Four electronic units of a small robot must go in and out of its metal tub as one assembly. Design what carries them.

- The tub offers four M3 posts at 47 mm either side of its middle and 80 mm ahead and behind.
- It is lowered through an opening 118 mm wide. Two motors leave 180 mm of length, centred on the same middle.
- Power board: 92 x 60 mm, holes 82 x 50 mm apart.
- Motor driver: 59 x 75 mm, holes 51 x 67 mm apart.
- Radio receiver: 33 x 46 mm, two holes 54 mm apart lengthwise.
- Video transmitter: 26 x 22 mm, two holes 34 mm apart across.
- All holes are for M3. The boards need air beneath them, and the driver and transmitter give off some heat.
- The robot bumps over rubble. 300 a year.

The units together weigh little, so a flat plate on the four posts is stiff enough. I laser-cut it from 5052 aluminium, which also spreads the heat of driver and transmitter. At 2.5 mm it holds press-in standoffs.

The plate is 110 x 172 mm, which leaves 4 mm on each side in the opening and, seen from above, about 4 mm to each motor. Its corners are rounded to 4 mm.

The wide power board lies across the front. Behind it the driver takes one side, with receiver and transmitter in line on the other, so all four fit without stacking and every screw is reached from above. About 11 mm stays free between board and driver.

Twelve 4.2 mm holes take the units' standoffs, and four 3.4 mm holes at the corners take the screws to the tub.

The transmitter's outer standoff sets the plate's width. Makers of such M3 standoffs ask about 6 mm from the middle of the hole to the edge, or the edge may bulge and the grip weaken. At 110 mm wide the plate gives it 6 mm; at 108 mm it would have only 5.

The model, in CadQuery:

```python
"""Electronics plate."""

import cadquery as cq

SIDES = (-1, 1)
clear_m3 = 3.4
clinch_d = 4.2  # hole for M3 self-clinching nuts and standoffs
sheet_t = 2.5
tray_w, tray_l = 110, 172  # the width keeps the transmitter's outer standoff 6 from the edge
tray_screws = [(a * 47, b * 80) for a in SIDES for b in SIDES]
board_at = (0, -44)
board_holes = [(a * 41, b * 25) for a in SIDES for b in SIDES]
driver_at = (-20, 35)
driver_holes = [(a * 25.5, b * 33.5) for a in SIDES for b in SIDES]
receiver_at, receiver_holes = (32, 21), [(0, s * 27) for s in SIDES]
sender_at, sender_holes = (32, 66), [(s * 17, 0) for s in SIDES]
unit_screws = [(x + u, y + v) for (x, y), holes in ((board_at, board_holes), (driver_at, driver_holes), (receiver_at, receiver_holes), (sender_at, sender_holes)) for u, v in holes]


def make_tray():
    """Electronics plate between the motors"""
    return (
        cq.Workplane("XY")
        .rect(tray_w, tray_l)
        .extrude(sheet_t)
        .edges("|Z")
        .fillet(4)
        .faces(">Z")
        .workplane(origin=(0, 0, sheet_t))
        .pushPoints(tray_screws)
        .hole(clear_m3)
        .faces(">Z")
        .workplane(origin=(0, 0, sheet_t))
        .pushPoints(unit_screws)
        .hole(clinch_d)
    )


result = make_tray()
```
